Two leads, 7 and 6 in diameter, must cross over a running belt pulley in a robot's forearm and drop into a tube at its centre. We need a support for them, 200 a year.

Take the floor of the belt room as z = 0. Two M5 threads lie at (0, ±22). The pulley's axis is at x 100; with its belt it is 95 across, and its top is at z 28. At x = 0 the belt's two runs leave 35 free to either side, teeth included. The tube in the pulley's middle is 29 outside and also ends at z 28.

The leads arrive from −x at z 37, side by side, 8 apart. They twist as the wrist bends ±135°, so they must lie free and meet no sharp edge. A cover closes the room at z 45. The only load is the leads' own weight and drag.

There are only 17 mm between pulley and cover, so the support has to be a thin trough on a single post. Its underside is at z 30, 2 mm over the pulley, and its rim at z 42, 3 mm under the cover.

The trough is 22 mm wide inside, with a 2 mm floor and walls. Both leads lie in it side by side with room to roll. It ends in a ring with a 36 mm hole round the pulley's axis, through which they drop into the tube. The ring is wider than the tube, so the leads can bend gently.

A plain trough would have square edges on floor and walls at its open end at x −7, just where the leads come in and twist. So these edges and the inside edges of the rim are rounded to 1 mm. So is the floor's edge at the ring, where a bevel would also cut a groove round the ring's wall. The same goes for the two upright edges at x 86, where the trough's walls open into the ring. Along the trough, floor and walls meet in a 2 mm radius, so that the roundings at its two ends run on from floor to wall. The thinner lead has a radius of 3 mm, so this takes no room from it.

The post stands between the belt's runs. Its foot is 58 mm long, which leaves about 6 mm to the belt on each side, and takes two M5 screws.

A post, an overhanging trough and a ring would come out of a plain mould whose two halves part along z. But at 200 a year even that is slow to pay for itself, so I print it in PA12 powder, which needs no tool. The print comes out grainy, and must be vapour-smoothed to be kind to cable jackets.

CAD program (build123d, mm):

```python
"""Lead saddle. A trough from which the leads drop into the J5 cable tube; they lie loose in it, free to twist."""

import math
from build123d import *

FOREARM = 1220
CENTRE = (0, 0)
CLEAR = {3: 3.4, 4: 4.5, 5: 5.5, 6: 6.6, 8: 9, 10: 11, 12: 13.5, 16: 17.5}


def polar(r, angle, about=CENTRE):
    return about[0] + r * math.cos(math.radians(angle)), about[1] + r * math.sin(math.radians(angle))


def corners_of(dx, dy, about=CENTRE):
    return [(about[0] + i * dx, about[1] + j * dy) for i, j in ((1, 1), (-1, 1), (-1, -1), (1, -1))]


PULLEY_FACE = 153
PULLEY_WIDE = 23
BELT_FLOOR = 148
SADDLE_AT, SADDLE_HOLES, SADDLE_FOOT, LEAD_LEVEL = (1120, 0), [(0, -22), (0, 22)], 5, 185  # its trough carries the J6 leads over the wrist pulley
TROUGH_FLOOR, TROUGH_WIDE, TROUGH_WALL, TROUGH_MOUTH = PULLEY_FACE + PULLEY_WIDE + 2, 22, 2, 36
ADD = Mode.ADD
CUT = Mode.SUBTRACT


def spot(axis, at, level):
    return Vector({"X": (level, *at), "Y": (at[0], level, at[1]), "Z": (*at, level)}[axis[-1]])


def sign(way):
    return -1 if way[0] == "-" else 1


def toward(way):
    return spot(way, CENTRE, sign(way))


def cornered(corners):
    """The runs of a polygon whose corners (x, y, r) are rounded."""
    bends = []
    for before, corner, after in zip([corners[-1], *corners], corners, [*corners[1:], corners[0]]):
        p, r = Vector(corner[:2]), corner[2] if len(corner) > 2 else 0
        u, v = (Vector(before[:2]) - p).normalized(), (Vector(after[:2]) - p).normalized()
        half = math.radians(u.get_angle(v)) / 2
        points = (p + u * (r / math.tan(half)), p + (u + v).normalized() * (r / math.sin(half) - r), p + v * (r / math.tan(half))) if r else (p,)
        bends.append([(q.X, q.Y) for q in points])
    runs = []
    for bend, following in zip(bends, [*bends[1:], bends[0]]):
        runs += [tuple(bend)] * (len(bend) == 3) + [(bend[-1], following[0])] * (math.dist(bend[-1], following[0]) > 1e-6)
    return runs


def oblong(at, size, r=0):
    return cornered([(*p, r) for p in corners_of(size[0] / 2, size[1] / 2, at)])


def sketch_of(runs, place):
    return Face(Wire([(Edge.make_line if len(run) == 2 else Edge.make_three_point_arc)(*map(place, run)) for run in runs]))


def prism(axis, runs, start, end, edge=0):
    """An outline drawn out along an axis, the edge at its end rounded."""
    solid = Solid.extrude(sketch_of(runs, lambda p: spot(axis, p, start)), spot(axis, CENTRE, end - start))
    return solid.fillet(edge, [e for e in solid.edges() if abs(e.center().dot(toward(axis)) - end) < 1e-4]) if edge else solid


def lathed(axis, at, profile):
    """A profile of corners (radius, level, rounding) turned about an axis."""
    return Solid.revolve(sketch_of(cornered(profile), lambda p: spot(axis, polar(p[0], 7, at), p[1])), 360, Axis(spot(axis, at, 0), toward(axis[-1])))


def pad(axis, runs, start, end, edge=0, mode=ADD):
    add(prism(axis, runs, start, end, edge), mode=mode)


def spin(axis, at, profile, mode=ADD):
    add(lathed(axis, at, profile), mode=mode)


def boss(axis, at, d, start, end, edge=0, mode=ADD):
    spin(axis, at, [(0, start), (d / 2, start), (d / 2, end, edge), (0, end)], mode)


under, top, reach = TROUGH_FLOOR - BELT_FLOOR, LEAD_LEVEL + 5 - BELT_FLOOR, FOREARM - SADDLE_AT[0]
mouth, half = TROUGH_MOUTH, TROUGH_WIDE / 2 + TROUGH_WALL
floor, side = under + TROUGH_WALL, TROUGH_WIDE / 2
EDGE_ROUND, CORNER_ROUND = 1, 2  # of the edges that the leads can rub on, and between the trough's floor and walls


def rubbed(edge):
    """Whether the leads can rub on an edge: round the trough's open end, inside the rim, or where the trough opens into the ring."""
    x, y, z = edge @ 0.5
    on_rim = z > top - 0.1
    if x > reach:
        return on_rim and math.hypot(x - reach, y) < mouth / 2 + 0.1
    return z > under + 1 and abs(y) < half - 0.1 and (on_rim or not 0 < x < reach - mouth / 2 - 0.1)


with BuildPart() as saddle:
    pad("Z", oblong(CENTRE, (14, 58), 4), 0, SADDLE_FOOT)
    pad("Y", cornered([(-7, 0), (7, 0), (7, under), (-7, under)]), -half, half)
    pad("Z", oblong((reach / 2 - 3.5, 0), (reach + 7, 2 * half)), under, top)
    boss("Z", (reach, 0), mouth + 3 * TROUGH_WALL, under, top)
    pad("X", cornered([(-side, floor, CORNER_ROUND), (side, floor, CORNER_ROUND), (side, top + 1), (-side, top + 1)]), -10, reach, mode=CUT)
    boss("Z", (reach, 0), mouth, under - 1, top + 1, mode=CUT)
    fillet([edge for edge in saddle.edges() if rubbed(edge)], EDGE_ROUND)
    with Locations(*SADDLE_HOLES):
        Hole(CLEAR[5] / 2)

result = saddle.part
```
